- Job: keep a fibre ferrule pressed against a small lens block in an optical plug, through knocks and heat up to 85 °C.
- Datum: on the light's axis, midway between the two faces to be gripped; x towards the cable, z up, in mm.
- Lens block: 9.0 wide, front face at x -8.1, upright to z 0.3 and then leaning out by 0.2.
- Ferrule: rear face at x 8.1, 7.0 wide and 3.0 high. A fibre boot 3.8 wide and 1.6 high leaves its middle and must not be touched. On each side of the boot a guide hole, 0.7 across, opens in the rear face at y ±2.3, z 0.
- Push wanted: 8 to 12 N along x, shared evenly on both sides of the boot.
- Circuit board at z -1.8, housing roof at z 2.75, side ribs at y ±4.85.
- Fitted by hand from above, after the ferrule is on its guide posts.
- Quantity: 200,000 a year.

A coil spring behind the ferrule would need a seat in the housing and would load the glued lens block against it. A clip that grips both parts keeps the force between them.

It is a bridge of 301 spring strip, 0.25 mm thick and 8.0 mm wide, blanked and formed. The inside bend radii are 1.0 mm, four times the thickness, so the hard strip does not crack.

The legs lean inwards by 27 degrees to knees on the light's axis, so the push has no lever that would tip the ferrule. Free, the knees are 15.65 mm apart. The parts measure 16.2 mm, and the 0.55 mm of spread gives an estimated 9.5 N, to be tested.

Below the knees the lips flare out by 25 degrees and guide the clip on from above. A slot 4.2 mm wide in the rear leg clears the fibre boot and leaves a tine on each side. Each tine overlaps the ferrule by 1.4 mm, but the open guide hole takes 0.55 mm of that at the knee, which leaves 0.85 mm of ferrule to push on. The back ends 0.2 mm under the roof.

The model, in OpenSCAD:

```openscad
// Ferrule clip.

$fn = 96;

BOARD_END = 30;
LENS_X = 21.8;
MT_L = 8;
CLIP_T = 0.25;
CLIP_R = 1;
CLIP_W = 8;
CLIP_H = 2.4;
CLIP_LIP = 1;
CLIP_LEAN = 27;
CLIP_FLARE = 25;
CLIP_PRELOAD = 0.55;  // drawn free; fitted, it presses with 9.5 N
CLIP_SPAN = BOARD_END + MT_L - LENS_X;
CLIP_FORK = 4.2;
CLIP_FORK_X = 6.5;

function unit(v) = v / norm(v);
function normal(v) = [-v.y, v.x] / norm(v);
function reversed(list) = [for (i = [len(list) - 1 : -1 : 0]) list[i]];

// The arc around corner b, at a distance to the left of the middle line.
function bend(a, b, c, radius, side) =
    let (
        way = unit(b - a),
        next = unit(c - b),
        turn = atan2(way.x * next.y - way.y * next.x, way * next),
        setback = radius * tan(abs(turn) / 2),
        centre = b - way * setback + normal(way) * sign(turn) * radius,
        start = atan2(way.y, way.x),
        steps = ceil($fn * abs(turn) / 360)
    )
    [for (i = [0 : steps])
        let (angle = start + turn * i / steps)
        centre + (side - sign(turn) * radius) * [-sin(angle), cos(angle)]];

// One side of the sheet, from end to end.
function strip_side(path, radius, side) =
    let (n = len(path))
    [
        path[0] + normal(path[1] - path[0]) * side,
        for (i = [1 : n - 2])
            each bend(path[i - 1], path[i], path[i + 1], radius, side),
        path[n - 1] + normal(path[n - 1] - path[n - 2]) * side
    ];

// The edge outline of a sheet that is bent along a path.
module strip(path, thickness, radius) {
    middle = radius + thickness / 2;
    // up one side of the sheet and back down the other
    polygon(concat(
        strip_side(path, middle, thickness / 2),
        reversed(strip_side(path, middle, -thickness / 2))
    ));
}

// The middle line of the clip about the beam's axis: lip, knee, leg and back.
function clip_path() =
    let (
        rounding = (CLIP_R + CLIP_T / 2) * (1 / cos((CLIP_LEAN + CLIP_FLARE) / 2) - 1),
        knee = (CLIP_SPAN - CLIP_PRELOAD + CLIP_T) / 2 - rounding,
        half = [
            [knee + CLIP_LIP * sin(CLIP_FLARE), -CLIP_LIP * cos(CLIP_FLARE)],
            [knee, 0],
            [knee + CLIP_H * tan(CLIP_LEAN), CLIP_H]
        ]
    )
    concat([for (p = half) [-p.x, p.y]], reversed(half));

module fork() {
    translate([CLIP_FORK_X, -CLIP_FORK / 2, -CLIP_H])
        cube([CLIP_SPAN - CLIP_FORK_X, CLIP_FORK, 3 * CLIP_H]);
}

module clip() {
    difference() {
        rotate([90, 0, 0])
            linear_extrude(height = CLIP_W, center = true)
                strip(clip_path(), CLIP_T, CLIP_R);
        fork();
    }
}

clip();
```
